Inside a sealed motor, one plate has to hold the front shaft bearing and take the heat from the power board to the housing. Stations in mm rise toward the nose.

- Housing: bore 51, shoulder at 102.2. An O-ring in the cap presses on the rim at 104, 44.5 bore, 1.5 cord. A 2 mm key stands at 0°, inward to radius 23.9.
- Bearing 688: 16 outside, from 95 to 100, then a wave washer 0.9 high, pushing with 20 N. The shaft ends at 100.5.
- The rotor turns outside a 26 bore up to 98; its hub ends at 92. Motor terminals reach 101.2 outside radius 17.9.
- Power board: 43 across, underside at 106.9, on a pad 0.5 thick when free. Three M2.5 pillar studs at radius 17.5, at 60, 180 and 300°, reach 4.4 below it.
- Phase pins in 2.5 sleeves: radius 19.2, at -22, 0 and 22°. Sensor lead: radius 19, 140°.

Build rate: 300 yearly.

Heat and a true bearing seat both point to 6061 aluminium, turned, with rim and seat cut in one chucking so the bearing sits true to the housing.

The bearing sits in a 20 mm boss that reaches back to station 94.5, inside the rotor's 26 mm bore. That uses space the rotor leaves empty and keeps 3 mm of radial clearance. The seat is deep enough for bearing and wave washer, with a 12 mm recess behind that leaves 1.7 mm free beyond the shaft's end.

The rim is 1.8 mm thick and rests on the housing's shoulder. The middle is 4.3 mm thick, which gives the heat a path outward and the pillar studs their thread. Three bosses 0.4 mm high stop the board there, so the 0.5 mm pad is squeezed by a fifth.

Holes of 3.5 mm clear the phase sleeves. Two open slots pass the sensor lead and the key, and the key sets the plate's angle.

CAD program (build123d, mm):

```python
"""Bearing plate."""

import math
from build123d import *

RUN = 0.05
STATOR_KEY_W = 2
STATOR_KEY_R = 23.9
FRONT_BEARING = (8, 10.6, 16, 5)  # 688
FRONT_BEARING_Z = 95
WAVE_H = 0.9
PLATE_D, PLATE_Z, PLATE_RIM_T, PLATE_T, PLATE_BOSS_D = 51, 102.2, 1.8, 4.3, 20
BOARD_D = 43
PAD_STOP_D, PAD_STOP_H = 5.5, 0.4  # bosses under the pillars, which squeeze the pad by a fifth
PILLAR_R = 17.5
PILLAR_ANGLES = (60, 180, 300)
PHASE_R = 19.2
PHASE_ANGLES = (-22, 0, 22)
HALL_LEAD_R, HALL_LEAD_ANGLE, HALL_LEAD_WAY = 19, 140, 5
WAVE_Z = FRONT_BEARING_Z + FRONT_BEARING[3]
PAD_Z = PLATE_Z + PLATE_T
POWER_Z = PAD_Z + PAD_STOP_H
UP = (Align.CENTER, Align.CENTER, Align.MIN)


def tan(degrees):
    return math.tan(math.radians(degrees))


def polar(radius, degrees):
    return radius * math.cos(math.radians(degrees)), radius * math.sin(math.radians(degrees))


def C(size):
    """A corner with this chamfer."""
    return "chamfer", size


def corners(points):
    """Works the corners of a closed outline of (u, v[, corner]). Each gives nodes (u, v, radius of the arc that ends there); a positive radius turns left."""
    worked = []
    for k, (u, v, *corner) in enumerate(points):
        if not corner:
            worked.append([(u, v, 0)])
            continue
        here, (kind, size) = Vector(u, v), corner[0]
        back, on = ((Vector(*points[i % len(points)][:2]) - here).normalized() for i in (k - 1, k + 1))
        leg = size / tan(back.get_angle(on) / 2) if kind == "radius" else size
        radius = math.copysign(size, on.cross(back).Z) if kind == "radius" else 0
        start, end = here + back * leg, here + on * leg
        worked.append([(start.X, start.Y, 0), (end.X, end.Y, radius)])
    return worked


def outline(points, plane=Plane.XY):
    """The sketch of a closed outline."""
    nodes = sum(corners(points), [])
    with BuildSketch(mode=Mode.PRIVATE) as sketch:
        with BuildLine():
            for (*start, _), (*end, radius) in zip(nodes, nodes[1:] + nodes[:1]):
                if radius:
                    RadiusArc(tuple(start), tuple(end), -radius)
                else:
                    Line(tuple(start), tuple(end))
        make_face()
    return plane * sketch.sketch


def half_section(outside, inside):
    """The sketch of a turned piece, from its outside and its inside as (diameter, station[, corner]), both from rear to front."""
    return outline([(d / 2, *rest) for d, *rest in outside + inside[::-1]], Plane.XZ)


PILLAR_AT = [polar(PILLAR_R, a) for a in PILLAR_ANGLES]
PHASE_AT = [polar(PHASE_R, a) for a in PHASE_ANGLES]
PHASE_WAY_D = 3.5
PLATE_NOTCH_W = STATOR_KEY_W + 0.1
PLATE_BOSS_Z, PLATE_RECESS_D = FRONT_BEARING_Z - 0.5, 12
PLATE = (
    [(PLATE_BOSS_D, PLATE_BOSS_Z, C(0.3)), (PLATE_BOSS_D, PLATE_Z), (PLATE_D - RUN, PLATE_Z), (PLATE_D - RUN, PLATE_Z + PLATE_RIM_T, C(0.2)), (BOARD_D + 0.4, PLATE_Z + PLATE_RIM_T), (BOARD_D + 0.4, PAD_Z, C(0.3))],
    [(FRONT_BEARING[2], PLATE_BOSS_Z, C(0.4)), (FRONT_BEARING[2], WAVE_Z + WAVE_H), (PLATE_RECESS_D, WAVE_Z + WAVE_H), (PLATE_RECESS_D, PLATE_Z), (0, PLATE_Z), (0, PAD_Z)],
)


def notch(radius, degrees, width):
    """The sketch of a slot that runs out to the rim from a round end on this radius."""
    with BuildSketch(mode=Mode.PRIVATE) as slot:
        with Locations(polar(radius + 5, degrees)):
            SlotCenterToCenter(10, width, rotation=degrees)
    return slot.sketch


with BuildPart() as plate:
    revolve(half_section(*PLATE), Axis.Z)
    with Locations(*[(*at, PAD_Z) for at in PILLAR_AT]):
        Cylinder(PAD_STOP_D / 2, PAD_STOP_H, align=UP)
    for places, d in ((PILLAR_AT, 2.5), (PHASE_AT, PHASE_WAY_D)):
        with Locations(*[(*at, PLATE_Z) for at in places]):
            Cylinder(d / 2, POWER_Z - PLATE_Z, align=UP, mode=Mode.SUBTRACT)
    with BuildSketch(Plane.XY.offset(PLATE_Z)):
        add(notch(HALL_LEAD_R, HALL_LEAD_ANGLE, HALL_LEAD_WAY))
        add(notch(STATOR_KEY_R, 0, PLATE_NOTCH_W))
    extrude(amount=PLATE_T, mode=Mode.SUBTRACT)

result = plate.part
```
